- Lever by which a pushrod turns an aircraft's elevon ±20°.
- Datum: the hinge line, with "aft" and "below" measured from it in the elevon's neutral position.
- Rod pin: an M2 screw, 20 below the hinge line and level with it fore and aft, so that both directions give equal travel.
- The rod's clevis has a gap of 2.3.
- Elevon: hollow plastic, 13 thick at most, lower face 6.5 below the hinge line at its lowest, and 6.4 to 5.5 below it along the slot, as the elevon tapers aft. It has a slot 2.2 wide, from 4.9 to 15.1 aft, for bonding; this runs right through the thickness, with a wall on either side.
- Load: 50 N along the rod, either way, when the servo stalls.
- It must not conduct or corrode; outdoors, dry.
- Four a year.

The clevis and the elevon's slot both call for a flat piece about 2 mm thick. Phenolic laminate of that thickness is stiff, bonds well and is cut by laser with its pin hole in one pass.

The hole is 2.1 mm, on the hinge line's level and 20 mm below it. A tab 10 mm wide goes about 10 mm into the elevon, nearly through its thickness, so the glue works on two long faces.

The tab is the weakest section. At the slot's aft end it leaves the elevon 5.5 mm below the hinge line, 14.5 mm from the pin. Stalling gives 50 × 14.5 = 725 N·mm on 2 × 10² / 6 = 33 mm³, about 22 MPa. Outside the elevon the foot widens to 15 mm and tapers toward the pin. The outer corners are rounded by 2.5 mm.

CAD program (build123d, mm):

```python
"""Elevon horn. The origin is on the hinge line; x points down, y aft."""

from build123d import *

GLUE = 0.1
ELEVON_T = 13
HORN_R, HORN_T, HORN_TAB = 20, 2, (5, 15)


def outline(corners, radius=0):
    area = sum(a[0] * b[1] - b[0] * a[1] for a, b in zip(corners, [*corners[1:], corners[0]]))
    with BuildSketch() as sketch:
        Polygon(*(corners if area > 0 else corners[::-1]), align=None)
        if radius:
            fillet(sketch.vertices(), radius)
    return sketch.sketch


def field(us, vs, radius=0):
    return outline([(us[0], vs[0]), (us[1], vs[0]), (us[1], vs[1]), (us[0], vs[1])], radius)


thick = ELEVON_T

foot = thick / 2 + GLUE
with BuildPart() as part:
    with BuildSketch() as sketch:
        add(outline([(foot, 2), (HORN_R - 3, -3), (HORN_R + 3, -3), (HORN_R + 3, 2), (foot + 2, HORN_TAB[1] + 2), (foot, HORN_TAB[1] + 2)]))
        fillet(sketch.vertices().group_by(Axis.X)[-1], 2.5)
        add(field((2.5 - foot, foot), HORN_TAB))
        with Locations((HORN_R, 0)):
            Circle(1.05, mode=Mode.SUBTRACT)
    extrude(amount=HORN_T / 2, both=True)

result = part.part
```
